Guard sheets close the faces of a machine head in which a chain-driven ring turns inside a 1,900 mm square frame. This one covers a quarter of a face, between two lines at right angles through the ring's axis, which is the origin.
- Keep hands off the chain and rollers behind it. It may come off only with a tool.
- A drum up to 1,560 mm across turns inside it and ends level with its seat.
- It lies on frame flanges 875 to 950 mm from the origin, along both lines.
- A corner plate stands 8 mm proud. Its straight edge crosses the diagonal 880 mm out.
- M6 threads are at (915, 250), (886, 25) and (800, 25), and mirrored about the diagonal. Four more lie 868 mm out along the diagonal, 90 and 270 mm to either side.
- One piece must suit any quarter with a clear flange: all four on a front face, one on a back face. The other three at the back have a connector box or a cable socket on the flange, and take notched sheets of their own.
- Scale and weld spatter; 360 a year.

The sheet only has to keep hands out, so it is 2 mm S235, laser-cut and left flat. Quarters nest in one another on the plate; a face in one piece would leave a disc of scrap 1,566 mm across.

The inner edge has a radius of 783 mm, which leaves 3 mm to the drum at its widest: enough to turn freely, too little for a finger. The sloping edge stops 3 mm short of the corner plate, and each seam edge stands back 0.5 mm, so neighbouring quarters don't bind.

At the diagonal the sheet is only 94 mm wide, and its sloping edge is 905 mm long. Four screws along that edge stop it being pushed in toward the chain. Six more hold the two ends, including one near the drum at each seam. All ten holes are 6.6 mm.

Outline and holes are symmetrical about the diagonal. With no folds, the same sheet fits any quarter with a clear flange, whichever side is out.

The model, in build123d:

```python
"""Face sheet. The quarter between +X and +Y; the origin is the ring's axis."""

from math import sqrt
from build123d import *

FRAME = 1900
HALF = FRAME / 2
PLATE_INSET = 10
PLATE_EDGE_R = 880
DRUM_R = 780
SHEET_T, SHEET_GAP, SHEET_SEAM = 2, 3, 1
SHEET_BORE_R = DRUM_R + SHEET_GAP
SHEET_SCREW_R, SHEET_SCREW_PITCH = 915, 500
SHEET_TAB_R, SHEET_TAB_PITCH, SHEET_TABS = 868, 180, 4  # tabs behind each corner plate carry the sheet's long edge
SEAM_SCREW_R = 886
SEAM_SCREW_PITCH = 50
STRAP_R = 800
FLANGE_SCREWS = ((SHEET_SCREW_R, SHEET_SCREW_PITCH), (SEAM_SCREW_R, SEAM_SCREW_PITCH))
CLEARANCE = {4: 4.5, 5: 5.5, 6: 6.6, 8: 9, 10: 11, 12: 13.5, 16: 17.5}

edge, seam = HALF - PLATE_INSET, SHEET_SEAM / 2
corner = (PLATE_EDGE_R - SHEET_GAP) * sqrt(2) - edge
with BuildPart() as sheet:
    with BuildSketch():
        Polygon((seam, seam), (edge, seam), (edge, corner), (corner, edge), (seam, edge), align=None)
        Circle(SHEET_BORE_R, mode=Mode.SUBTRACT)
    extrude(amount=SHEET_T / 2, both=True)
    for radius, pitch in (*FLANGE_SCREWS, (STRAP_R, SEAM_SCREW_PITCH)):
        with Locations((radius, pitch / 2), (pitch / 2, radius)):
            Hole(CLEARANCE[6] / 2)
    with PolarLocations(SHEET_TAB_R, 1, 45):
        with GridLocations(0, SHEET_TAB_PITCH, 1, SHEET_TABS):
            Hole(CLEARANCE[6] / 2)

result = sheet.part
```
